- A pipe scanner's five centring arms are tied to one ring. This part carries that ring along a fixed tube, with 21 mm of travel.
- Datum: the bulkhead's face, against which the part rests at the start of its travel.
- Tube: 74.88 mm across. Two lined bushes (75 by 80 by 12 mm) and two wipers (75 by 82 by 3 mm) run on it.
- Ring: 89 mm bore, 12 mm thick, near face at 75.5 mm.
- Stop: a screw in the tube at 43 mm, fitted last, from outside. Its head is 8.5 mm across and reaches 45 mm from the axis. It ends the travel but must not hold the part from turning.
- Room: 110 mm across; 89.5 mm long at rest.
- Axial pull: 510 N, possibly all at one side, 72 mm off the axis.
- Wet grit outside. 20 a year.

Two short bushes far apart guide better than one long one, and leave room for the stop between them. They sit 68.5 mm apart, centre to centre. A pull 72 mm off the axis would jam only if 2 × friction × 72 came to more than that; at 0.1 it is 14.

I turn the sleeve from cored phosphor bronze bar, which stands salt water and saves most of the boring. It is 100 mm across and 88.5 mm long. Each end has an 80 mm bush seat behind a closed 82 mm groove for the wiper. The groove's 1 mm rim is opened to 80.6 mm so that the bush can pass.

Between the seats the bore is relieved to 93 mm all round. The screw's head runs free there, and meets the relief's end wall after 21 mm. A 10 mm hole lets the screw in. A rubber plug, 3 mm thick, then shuts it, or grit would get in behind the wipers.

The outer end steps down to 89.09 mm, and the ring is pressed on up to that shoulder.

The part in FreeCAD (millimetres):

```python
"""Slide sleeve. Each end takes a lined bush, and a wiper in a closed groove. The stop screw's head stands in the relief between them, free all round, so that it doesn't hold the sleeve from turning."""

import FreeCAD as App
import Part
from FreeCAD import Vector

CAP_HEAD = {3: (5.5, 3, 2.5), 4: (7, 4, 3), 5: (8.5, 5, 4), 6: (10, 6, 5)}  # across, high, key
LEAD = 0.5  # lead-in chamfer
SLEEVE_PRESS = 0.09
WIPER_LIP = 0.3
BODY_HALF = 150
RING_T = 12
NOSE_D = 75
ROOT_AT = 158
SPREAD = 83.5
TRAVEL = 21
BORE_LEAD = 0.3
POST_T = 12
FOOT_T = 5.5
FOOT_POCKET = 3.5
SLEEVE_D, SLEEVE_NECK, SLEEVE_PROUD = 100, 89, 1
SLIDE_BUSH, WIPER = (NOSE_D, 80, 12), (NOSE_D - WIPER_LIP, 82, 3)
WIPER_RIM, WIPER_RIM_D = 1, SLIDE_BUSH[1] + 2 * BORE_LEAD  # it shuts the wiper's groove, and lets the bush pass
SLIDE_BUSH_AT = WIPER_RIM + WIPER[2]
SLEEVE_RELIEF, SLEEVE_WEB, SLEEVE_WEB_T = 93, 77, 2.5
STOP_AT = 205
STOP_HOLE = 10
SLEEVE_AT = BODY_HALF + RING_T
SLIDE_RING_AT = ROOT_AT + SPREAD - POST_T / 2 + FOOT_T - FOOT_POCKET
SLEEVE_L = SLIDE_RING_AT - SLEEVE_AT
SLEEVE_END = SLEEVE_L + RING_T + SLEEVE_PROUD
RELIEF_FROM, RELIEF_TO = STOP_AT - SLEEVE_AT - TRAVEL - CAP_HEAD[5][0] / 2, SLEEVE_END - SLIDE_BUSH_AT - SLIDE_BUSH[2] - SLEEVE_WEB_T


def half_section(*corners):
    """The half section of a turned piece about Z, from corners (diameter, z) or (diameter, z, chamfer)."""
    points, spots = [], [Vector(c[0] / 2, 0, c[1]) for c in corners]
    for k, (corner, spot) in enumerate(zip(corners, spots)):
        sides = (spots[k - 1], spots[(k + 1) % len(spots)])
        points += [spot + (side - spot).normalize() * corner[2] for side in sides] if len(corner) > 2 else [spot]
    return Part.Face(Part.makePolygon(points + [points[0]]))


neck = SLEEVE_NECK + SLEEVE_PRESS
seats = [(WIPER_RIM_D, 0, BORE_LEAD), (WIPER_RIM_D, WIPER_RIM), (WIPER[1], WIPER_RIM), (WIPER[1], SLIDE_BUSH_AT), (SLIDE_BUSH[1], SLIDE_BUSH_AT, BORE_LEAD),
         (SLIDE_BUSH[1], SLIDE_BUSH_AT + SLIDE_BUSH[2]), (SLEEVE_WEB, SLIDE_BUSH_AT + SLIDE_BUSH[2])]
section = half_section((SLEEVE_D, 0, LEAD), (SLEEVE_D, SLEEVE_L, LEAD), (neck, SLEEVE_L), (neck, SLEEVE_END, LEAD), *[(d, SLEEVE_END - z, *edge) for d, z, *edge in seats],
                       (SLEEVE_WEB, RELIEF_TO), (SLEEVE_RELIEF, RELIEF_TO), (SLEEVE_RELIEF, RELIEF_FROM), (SLEEVE_WEB, RELIEF_FROM), *seats[::-1])
sleeve = section.revolve(Vector(0, 0, 0), Vector(0, 0, 1), 360)
stop_hole = Part.makeCylinder(STOP_HOLE / 2, SLEEVE_D, Vector(0, 0, STOP_AT - SLEEVE_AT), Vector(-1, 0, 0))
sleeve = sleeve.cut(stop_hole)  # the stop screw goes in through it

result = sleeve
Part.show(result)
```
